Cables run through a thin aluminium tube in a robot's forearm joint and twist by up to 190° either way. At the tube's rear end they would rub on its edge. This part guards that mouth.

- The tube is 18.4 mm outside and 16.5 mm inside.
- Round its outside, 3.3 mm from the end, runs a groove 2 mm wide with a floor 17.8 mm in diameter.
- The tube is drawn out forwards through a 19 mm bore when the joint is serviced, so the part must come off undamaged.
- It must stay on while the elbow is warm and the cables tug at it.
- The cables are up to 5 mm thick. They need the full bore and a round edge.
- 150 are needed a year.

A press fit would loosen here, because acetal expands more than aluminium when the elbow warms. The tube's groove allows a snap fit instead, which holds by its shape.

Acetal is springy and slides well against cable sheaths. The part is round, so it is turned from bar, and its sleeve is then slit on the mill.

Eight fingers, 5 mm long and 1 mm thick, lie on the tube. Each has a ledge that catches 0.3 mm deep in the groove, with a sloping lead-in and 0.2 mm of end play. Pushing it on bends a finger by 0.3 mm at the ledge's catching edge, 3.5 mm from the root, a strain of 1.5 × 1 × 0.3 / 3.5² = 3.7 %, brief enough for acetal. The slits are 3.2 mm wide, so a tool can lift the fingers to take the bush off.

Behind the tube the bush is 24 mm across and 4 mm long. Its bore matches the tube's 16.5 mm and opens in a 3 mm radius, where the cables bend.

The part in CadQuery (millimetres):

```python
"""J4 cable bush."""

import math
import cadquery as cq


def polar(r, angle):
    return r * math.cos(math.radians(angle)), r * math.sin(math.radians(angle))


J4_TUBE = (18.5, 16.5, 32, 26, 50)  # inside of the fingers, 0.1 over the tube's outside; bore of the tube; the other three are not used here

J4_BUSH = (24, 4, 3)  # snaps onto the tube's rear end: outside, length behind the tube, radius of its mouth
BUSH_FINGERS, FINGER_LENGTH, FINGER_WALL, FINGER_SLIT = 8, 5, 1, 3.2  # they lie on the tube
BARB = 0.3
BARB_LEAD = 0.8
BARB_LAND = 0.7
BARB_R, BARB_BACK = (J4_TUBE[0] - 0.1) / 2 - BARB, FINGER_LENGTH - BARB_LEAD - BARB_LAND
EDGE = 0.3  # every outside corner is broken

finger_in = J4_TUBE[0] / 2
finger_out = finger_in + FINGER_WALL
bore_r = J4_TUBE[1] / 2
outer_r, length, mouth = J4_BUSH[0] / 2, J4_BUSH[1], J4_BUSH[2]
u, v = polar(mouth, 135)

bush = (
    cq.Workplane("XZ")
    # outside
    .moveTo(finger_out - EDGE, -FINGER_LENGTH)
    .lineTo(finger_out, EDGE - FINGER_LENGTH)
    .lineTo(finger_out, 0)
    .lineTo(outer_r - EDGE, 0)
    .lineTo(outer_r, EDGE)
    .lineTo(outer_r, length - EDGE)
    .lineTo(outer_r - EDGE, length)
    # the rounded mouth of the bore
    .lineTo(bore_r + mouth, length)
    .threePointArc((bore_r + mouth + u, length - mouth + v), (bore_r, length - mouth))
    .lineTo(bore_r, EDGE)
    .lineTo(bore_r + EDGE, 0)
    # recess for the tube, and the barb
    .lineTo(finger_in, 0)
    .lineTo(finger_in, -BARB_BACK)
    .lineTo(BARB_R, -BARB_BACK)
    .lineTo(BARB_R, BARB_LEAD - FINGER_LENGTH)
    .lineTo(finger_in, -FINGER_LENGTH)
    .close()
    .revolve(360, (0, 0), (0, 1))
)

slits = (
    cq.Workplane("XY")
    .polarArray(BARB_R, 0, 360, BUSH_FINGERS)
    .rect(4 * FINGER_WALL, FINGER_SLIT)
    .extrude(-FINGER_LENGTH)
)

result = bush.cut(slits)
```
